A folding lid covers the top of a machine body and hinges at the rear. This part carries its two hinges. The datum is the middle of the body's upper rear edge; distances run forward.

- Below it is a steel tube, 50.8 mm deep, whose wall is 4.8 mm thick. Its corners are rounded by 6 mm, so its flat top starts 6 mm forward. It has M6 threads 18 mm forward, 260 mm to each side.
- The hinges must sit 19 mm above the tube, level with the lid's upper face. Their axis is 33.75 mm forward.
- Each hinge is 58 mm long, centred 190 mm out, and takes two M5 screws, 36 mm apart and 16.75 mm forward. They reach 6.5 mm below the hinge.
- The body is 660 mm wide.
- Load: the 12 kg lid presses down at the axis, and its gas strut, 285 mm to one side, pulls up there with at most 250 N.
- It must come off for repair. 60 a year.

The hinges need a firm seat at the lid's own height, and flat bar provides it with little work. I saw 31.75 x 19.05 mm S235 to 660 mm, then drill and tap it on the mill. Its height is the 19 mm asked for, and its front edge stops 2 mm short of the hinge axis.

The four M5 threads are cut in the solid and run right through, so the hinges need no nuts. Two M6 cap screws hold the bar to the tube, outside the hinges, where they can be reached with the lid in place. Their counterbores are 7 mm deep and sink the 6 mm heads below the surface.

An upward pull at the axis tips the bar about the rear end of the tube's flat, 6 mm forward. The screws then take 250 x 27.75 / 12 = 578 N together. The strut stands farther out than the screw on its side, so that screw carries nearly all of it: 578 N on 20 mm2, or 29 MPa, which is still little for an M6 screw.

The part in build123d (millimetres):

```python
"""Lid bar. The origin is the middle of its own upper rear edge, 19.05 above the brief's datum; forward is -y."""

from build123d import *

Z = Vector(0, 0, 1)
ADD = Mode.ADD
CUT = Mode.SUBTRACT


def both(half, middle=0):
    return middle - half, middle + half


def grid(xs, ys):
    return [(x, y) for x in xs for y in ys]


def rect(xs, ys, r=0):
    return [(xs[0], ys[0], r), (xs[1], ys[0], r), (xs[1], ys[1], r), (xs[0], ys[1], r)]


def level(points, z):
    return [(x, y, z) for x, y in points]


def spot(point, way=Z, across=None):
    """A place whose z points that way, and whose x points across."""
    return Location(Plane(point, x_dir=across, z_dir=way))


CLEAR = {3: 3.4, 4: 4.5, 5: 5.5, 6: 6.6, 8: 9, 10: 11, 12: 13.5}
COUNTERBORE = {3: 6, 4: 8, 5: 9.5, 6: 11, 8: 14, 10: 17, 12: 19}
WIDTH = 660
LENGTH = 1320
HALF = WIDTH / 2
HINGE_GAP = 2
HINGE_HOLE_X = 17
HINGE_HOLE_Y = 18
LID_H = 19.05
LID_BAR_W = 31.75
LID_HINGE_Y, LID_HINGE_X = LENGTH - LID_BAR_W - HINGE_GAP, both(190)
LID_BAR_SCREWS = grid(both(260), [LENGTH - 18])


def sketch(corners):
    """A face through (x, y) or (x, y, radius) corners."""
    with BuildSketch(mode=Mode.PRIVATE) as face:
        Polygon(*[c[:2] for c in corners], align=None)
        for x, y, radius in (c for c in corners if len(c) > 2 and c[2]):
            fillet(face.vertices().sort_by_distance((x, y, 0))[0], radius)
    return face.sketch


def raise_face(face, start, end, plane=Plane.XY, mode=ADD):
    extrude(plane.offset(start) * face, end - start, dir=plane.z_dir, mode=mode)


def prism(corners, start, end, plane=Plane.XY, mode=ADD):
    raise_face(sketch(corners), start, end, plane, mode)


def block(xs, ys, zs, mode=ADD, r=0):
    prism(rect(xs, ys, r), *zs, mode=mode)


def peg(d, points, way, length, mode=ADD):
    with Locations(*[spot(p, way) for p in points]):
        Cylinder(d / 2, length, align=(Align.CENTER, Align.CENTER, Align.MIN), mode=mode)


def rod(d, start, end, at=((0, 0),), mode=ADD):
    peg(d, level(at, start), Z, end - start, mode)


def bore(d, start, end, at=((0, 0),)):
    rod(d, start, end, at, CUT)


def drill(d, points, way, depth):
    peg(d, points, way, depth, CUT)


def sink(m, points, way, through, depth=0):
    """Counterbored clearance holes for cap screws."""
    drill(CLEAR[m], points, way, through)
    drill(COUNTERBORE[m], points, way, depth or m + 1)


def hinge_holes(x, ys):
    return [(x, y) for middle in ys for y in both(HINGE_HOLE_Y, middle)]


def lid_hinge_holes(y):
    return [(x, y) for _, x in hinge_holes(0, LID_HINGE_X)]


with BuildPart() as bar:
    block(both(HALF), (-LID_BAR_W, 0), (-LID_H, 0))
    bore(5, -LID_H, 0, lid_hinge_holes(LID_HINGE_Y + HINGE_HOLE_X - LENGTH))
    sink(6, [(x, y - LENGTH, 0) for x, y in LID_BAR_SCREWS], -Z, LID_H)

result = bar.part
```
